The battery of a robotic mower stands in an open pocket in the chassis, under a hood that lets some rain past. It needs a cover that also carries the power switch. The datum is the middle of the pocket, at the height of its rim; millimetres.
- Pocket: 71 × 136 inside, corner radius 2, wall 2.7 at its foot and thinner at the rim. A rib across it at y 42.2, with its top at z -8, stops the battery on that side.
- Screw bosses level with the rim at (0, ±80), for 4.2 mm screws.
- Battery: 1.04 kg, x ±35, y -67.5 to 40.5, top at z 32. A 5 mm foam pad on it should be squeezed by 1 to 2.
- Rocker switch: cut-out 19.2 × 12.9, for a 2.5 wall. It reaches 17 below the wall's upper face and must miss the battery.
- Cable grommet: 22 hole, also for a 2.5 wall.
- The battery must stay put when the mower is carried on end.
- 20,000 a year, from a mould without slides.

Water, the battery's weight and the switch settle the shape. It is a PP box, open below, with a 2.5 mm wall to suit both the switch and the grommet.

The roof's inner face is 35.5 mm above the rim, or 3.5 mm above the battery. The 5 mm pad is therefore squeezed by 1.5 mm and holds the pack down when the mower is tipped; the pocket's walls and its rib keep the pack from sliding, so it can't reach the switch. The battery weighs only about 10 N, and two screws through 3 mm ears carry that and the foam's push.

The battery leaves free room at the +y end of the pocket. The switch goes there at (-15, 54) and the grommet beside it at (17, 53), so the switch's lugs hang next to the pack and not over it.

A skirt laps 4 mm down outside the pocket's wall, so water running off the cover drips clear of the rim. Everything draws straight down, and the upper edge is rounded by 3.5 mm.

CAD program (FreeCAD, mm):

```python
"""Battery cover, in the mower's coordinates: the middle of the pocket, at the height of its rim, is at (155, 0, 119)."""

import math
import FreeCAD as App
import Part
from FreeCAD import Vector

WALL = 3
THIN = 2.5
CLEAR = 4.6
GROMMET_HOLE = 22
POCKET_AT, POCKET, POCKET_TOP_Z = (155, 0), (71, 136), 119
COVER_TOP_Z = 157
COVER_SCREWS, COVER_LAP = [(155, -80), (155, 80)], 4
SWITCH_AT, COVER_GROMMET = (140, 54), (172, 53)


def panel_of(at, size, radius, grown, z):
    """A rectangle with round corners."""
    x, y = size[0] / 2 - radius, size[1] / 2 - radius
    return wrap([(at[0] + i * x, at[1] + j * y, radius + grown) for i, j in ((-1, -1), (1, -1), (1, 1), (-1, 1))], z)


def wrap(circles, z):
    """The outline of a belt round circles (x, y, r), listed anticlockwise."""
    spot = lambda c, a: Vector(c[0] + c[2] * math.cos(a), c[1] + c[2] * math.sin(a), z)
    pairs = list(zip(circles, circles[1:] + circles[:1]))
    ways = [math.atan2(b[1] - a[1], b[0] - a[0]) - math.acos((a[2] - b[2]) / math.hypot(b[0] - a[0], b[1] - a[1])) for a, b in pairs]
    edges = []
    for (a, b), before, way in zip(pairs, ways[-1:] + ways, ways):
        middle = before + (way - before) % math.tau / 2
        edges += [Part.Arc(spot(a, before), spot(a, middle), spot(a, way)).toShape(), Part.LineSegment(spot(a, way), spot(b, way)).toShape()]
    return Part.Wire(edges)


def drafted(outline, grown, z0, z1, draft=1.0):
    """The outline at z0, drawn to z1 and narrowing by its draft; outline(grown, z) gives the wire."""
    start = outline(grown, z0)
    if not draft:
        return Part.Face(start).extrude(Vector(0, 0, z1 - z0))
    narrowing = abs(z1 - z0) * math.tan(math.radians(draft))
    return Part.makeLoft([start, outline(grown - narrowing, z1)], True, True)


def wall(outline, grown, thick, z0, z1, draft=0.6):
    """A closed wall that stands on z0 round the outline, thinning as it rises."""
    return drafted(outline, grown + thick, z0, z1, draft).cut(drafted(outline, grown, z0, z1, -draft))


def round_end(shape, z, radius):
    """Fillets the edges that lie at height z."""
    return shape.makeFillet(radius, [e for e in shape.Edges if abs(e.CenterOfMass.z - z) < 0.01])


def box_cover(at, size, radius, z0, z1, ears):
    """A box that is open below, of that size inside, with ears for its screws."""
    inside = lambda grown, z: panel_of(at, size, radius, grown, z)
    cover = round_end(drafted(inside, THIN, z0, z1), z1, 3.5)
    lugs = []
    for ear, root in ears:
        lug = Part.Face(wrap([(*ear, 5.5), (*root, 8)], z0)).extrude(Vector(0, 0, WALL))
        lugs.append(lug.cut(Part.makeCylinder(CLEAR / 2, WALL + 2, Vector(*ear, z0 - 1))))
    room = round_end(drafted(inside, 0, z0, z1 - THIN), z1 - THIN, 1)
    return cover.fuse(lugs).removeSplitter().cut(room)


cover = box_cover(POCKET_AT, (POCKET[0] + 1.6, POCKET[1] + 1.6), 2.5, POCKET_TOP_Z, COVER_TOP_Z, [((x, y), (x, y * 0.86)) for x, y in COVER_SCREWS])

# A skirt laps over the pocket's wall, and sheds the rain
pocket = lambda grown, z: panel_of(POCKET_AT, POCKET, 2, grown, z)
skirt = drafted(pocket, 5, POCKET_TOP_Z, POCKET_TOP_Z + THIN, 0).cut(drafted(pocket, 2, POCKET_TOP_Z, POCKET_TOP_Z + THIN, 0))
lap = wall(pocket, 2.8, 2.2, POCKET_TOP_Z, POCKET_TOP_Z - COVER_LAP, 1)
cover = cover.fuse([skirt, lap]).removeSplitter()

# cut-out of a 21 x 15 rocker switch
switch = Part.makeBox(19.2, 12.9, THIN + 2, Vector(SWITCH_AT[0] - 19.2 / 2, SWITCH_AT[1] - 12.9 / 2, COVER_TOP_Z - THIN - 1))
grommet = Part.makeCylinder(GROMMET_HOLE / 2, THIN + 2, Vector(*COVER_GROMMET, COVER_TOP_Z - THIN - 1))
result = cover.cut([switch, grommet]).removeSplitter()
Part.show(result)
```
